In a paper gripper, each clamp hangs below a sliding beam and tilts on an air-driven swivel. This part joins swivel and beam.

- Beam: its underside is 151 mm above the swivel's axis. Two M8 screws come down through it, 40 mm apart, in line with the paper's pull.
- Swivel: an 80 mm square body with a flat face and four M6 threads on a 54 mm square. Its output flange, 44 mm across, turns and sticks out of that face.
- The clamp tilts in a plane that starts 25 mm in front of the swivel's face.
- Loads: 16 kg hanging 55 mm to the side, and a level pull of 215 N about 70 mm below the axis.
- Keep it light; it rides on the arm. 200 a year.

The gap between swivel and clamp allows a plate, not a bracket. A 191 mm length of 80 x 20 mm 6061 bar matches the swivel's width and leaves 5 mm to the tilting clamp. It is only drilled, bored and tapped, then tumbled and painted.

A 46 mm hole passes the turning flange. The four M6 heads are sunk 7 mm, because the clamp sweeps just in front of them.

The top end has two M8 threads, 22 mm deep, so the beam's screws pull the plate straight up against it. A 20 mm thickness leaves 6 mm beside each thread.

The paper pulls along the plate's width: 215 N x 221 mm = 48 N m, or 2 MPa. It does so at the clamp, 55 mm beside the plate, and so also twists it with 12 N m, or 1.3 MPa of shear. The sideways weight gives 8.6 N m across the 20 mm; even on the 34 mm left beside the big hole that is only 4 MPa. Fastenings set the size, not strength.

The model, in build123d:

```python
"""Hanger, drawn from the swivel's axis at half the plate's thickness: Y leads up to the beam, Z out to the clamp."""

import math
from collections import namedtuple
from build123d import *

WAYS = {"+X": (1, 0, 0), "-X": (-1, 0, 0), "+Y": (0, 1, 0), "-Y": (0, -1, 0), "+Z": (0, 0, 1), "-Z": (0, 0, -1)}
PITCH = {3: 0.5, 4: 0.7, 5: 0.8, 6: 1, 8: 1.25, 10: 1.5, 12: 1.75, 16: 2, 18: 1, 20: 2.5, 22: 1.5, 24: 3}
CLEAR = {3: 3.4, 4: 4.5, 5: 5.5, 6: 6.6, 8: 9, 10: 11, 12: 13.5, 16: 17.5, 20: 22, 24: 25}  # ISO 273
SINK = {5: 10, 6: 11, 8: 14, 10: 18, 12: 20, 16: 26, 20: 33}  # counterbores for ISO 4762 heads
UP, DOWN = (Align.CENTER, Align.CENTER, Align.MIN), (Align.CENTER, Align.CENTER, Align.MAX)
LEAD_IN = 0.8
Holes = namedtuple("Holes", "name at points d depth kind through sink pitch", defaults=("drill", True, None, 0))
Pocket = namedtuple("Pocket", "name at circles height cored seat island", defaults=(0, False, 0))


def on(way, x=0, y=0, z=0, turn=0):
    """A frame at x, y, z whose Z points that way."""
    return Location(Plane((x, y, z), WAYS["+Z" if "X" in way else "+X"], WAYS[way])) * Rot(0, 0, turn)


def polar(radius, angle, x=0, y=0):
    return (x + radius * math.cos(math.radians(angle)), y + radius * math.sin(math.radians(angle)))


def corners(x, y):
    return [(x, y), (-x, y), (-x, -y), (x, -y)]


def pair(x, y=0):
    return [(x, y), (-x, -y)]


def disc(radius):
    return [(0, 0, radius)]


def tapped(name, at, points, d, depth, through=False, pitch=None):
    return Holes(name, at, points, d, depth, "tap", through, pitch=pitch or PITCH[d])


def bolted(name, at, points, d, depth, sunk=0):
    return Holes(name, at, points, CLEAR[d], depth, sink=(SINK[d], sunk) if sunk else None)


CENTRE = [(0, 0)]
RISER, SHOULDER_OUT, SHOULDER_UP = 240, 350, 750
LINK_LENGTH, ARM_LENGTH, ARM_DROP, WRIST_LENGTH = 1250, 1100, 55, 230
POSE = {"A1": 0, "A2": -59, "A3": 101, "A4": 0, "A5": 48, "A6": 7}
BASE = Pos(0, 0, RISER) * Rot(0, 0, -90)
LINK = BASE * Pos(SHOULDER_OUT, 0, SHOULDER_UP) * Rot(0, POSE["A2"], 0)
ARM = LINK * Pos(LINK_LENGTH, 0, 0) * Rot(0, POSE["A3"], 0)
FORK = ARM * Pos(ARM_LENGTH, 0, -ARM_DROP)
SWING = FORK * Rot(0, POSE["A5"], 0)
GRIP = Pos((SWING * Pos(WRIST_LENGTH, 0, 0)).position) * Rot(0, 0, -POSE["A6"])
SLIDE_Z = -235
SLIDE_BEAM = (505, 60, 50)  # the beam's length behind the corner of the gripper's box, its width and its height
PALLET = (1200, 800, 144)
PILE = (1035, 680, 256)
BATCH_TILT = 30
BATCH_BEND = 400
BATCH_RAMP = 220
PILE_TOP = PALLET[2] + PILE[2] - GRIP.position.Z
BATCH_LIFT = BATCH_BEND * (1 - math.cos(math.radians(BATCH_TILT))) + BATCH_RAMP * math.sin(math.radians(BATCH_TILT))
CLAMP_PIVOT = (24.5, 0, 78)
HANGER = (80, 20)
SWIVEL_HOLES = corners(27, 27)
SWIVEL_Z = PILE_TOP + BATCH_LIFT + (Rot(0, -BATCH_TILT, 0) * Pos(*CLAMP_PIVOT)).position.Z
HANGER_TOP = SLIDE_Z - SLIDE_BEAM[2] / 2 - SWIVEL_Z
HANGER_SCREWS = bolted("actuator screws", Pos(0, 0, HANGER[1] / 2), SWIVEL_HOLES, 6, HANGER[1], 7)
HANGER_CUTS = [
    Pocket("flange hole", Pos(0, 0, -HANGER[1] / 2 - 0.5), disc(23), HANGER[1] + 0.5),
    HANGER_SCREWS,
    tapped("beam screws", on("+Y", y=HANGER_TOP), pair(20), 8, 22),
]


def tangents(circles):
    """For each circle of a band laid anticlockwise round them all: the angles at which the band meets and leaves it.
    One with a negative radius presses on the band from outside."""
    leave = [
        math.degrees(math.atan2(v - y, u - x) - math.acos((r - s) / math.hypot(u - x, v - y)))
        for (x, y, r), (u, v, s) in zip(circles, circles[1:] + circles[:1])
    ]
    return [(a, a + (b - a) % 360 - 360 * (r < 0)) for a, b, (*_, r) in zip(leave[-1:] + leave[:-1], leave, circles)]


def band(circles):
    """The sketch inside a band laid round circles (x, y, r)."""
    with BuildSketch() as sketch:
        if len(circles) == 1:
            with Locations(circles[0][:2]):
                Circle(circles[0][2])
        else:
            arcs = [[polar(r, t, x, y) for t in (a, (a + b) / 2, b)] for (x, y, r), (a, b) in zip(circles, tangents(circles))]
            with BuildLine():
                for arc, following in zip(arcs, arcs[1:] + arcs[:1]):
                    ThreePointArc(*arc)
                    Line(arc[2], following[0])
            make_face()
    return sketch.sketch


def outline(points):
    """The sketch of a polygon; a third number rounds that corner."""
    with BuildSketch() as sketch:
        with BuildLine():
            Polyline(*[p[:2] for p in points], close=True)
        make_face()
        for x, y, radius in (p for p in points if len(p) > 2):
            fillet(sketch.vertices().sort_by_distance((x, y, 0))[0], radius)
    return sketch.sketch


def raised(sketch, at, height, taper=0, mode=Mode.ADD):
    """Extrudes a sketch from the plane at."""
    return extrude(at * sketch, height, dir=Plane(at).z_dir, taper=taper, mode=mode)


def turned(profile, at=Pos(), mode=Mode.ADD):
    """Revolves a profile (r, z) about the Z of at."""
    return revolve(at * Location(Plane.XZ) * outline(profile), Axis(at.position, Plane(at).z_dir), mode=mode)


def rod(radius, start, end, at=Pos(), points=CENTRE, mode=Mode.ADD):
    with Locations(*[at * Pos(x, y, start) for x, y in points]):
        Cylinder(radius, end - start, align=UP, mode=mode)


def bore(radius, start, end, at=Pos(), points=CENTRE):
    rod(radius, start, end, at, points, Mode.SUBTRACT)


def block(x, y, z, mode=Mode.ADD):
    """A box between three pairs of limits."""
    with Locations((sum(x) / 2, sum(y) / 2, sum(z) / 2)):
        Box(x[1] - x[0], y[1] - y[0], z[1] - z[0], mode=mode)


def machine(cuts):
    """Takes pockets and holes out of the piece."""
    for cut in cuts:
        if isinstance(cut, Holes):
            if cut.kind == "tap" and not cut.through:
                bore((cut.d - cut.pitch) / 2, -cut.depth - 2 * cut.pitch, 0, cut.at, cut.points)
            bore(cut.d / 2, -cut.depth - 0.5 * cut.through, 0.5, cut.at, cut.points)
            if cut.sink and cut.sink[1]:
                bore(cut.sink[0] / 2, -cut.sink[1], 0.5, cut.at, cut.points)
            elif cut.sink:
                with Locations(*[cut.at * Pos(x, y) for x, y in cut.points]):
                    Cone(1, cut.sink[0] / 2, cut.sink[0] / 2 - 1, align=DOWN, mode=Mode.SUBTRACT)
        elif cut.island:
            turned([(cut.island, 0), (cut.circles[0][2], 0), (cut.circles[0][2], cut.height), (cut.island, cut.height)], cut.at, Mode.SUBTRACT)
        elif cut.seat:
            r, h = cut.circles[0][2], cut.height
            turned([(0, 0), (r, 0), (r, h - LEAD_IN), (r + LEAD_IN + 0.2, h + 0.2), (0, h + 0.2)], cut.at, Mode.SUBTRACT)
        else:
            raised(band(cut.circles), cut.at, cut.height + 0.2, mode=Mode.SUBTRACT)


wide, thick = HANGER
with BuildPart() as hanger:
    block((-wide / 2, wide / 2), (-wide / 2, HANGER_TOP), (-thick / 2, thick / 2))
    machine(HANGER_CUTS)

result = hanger.part
```
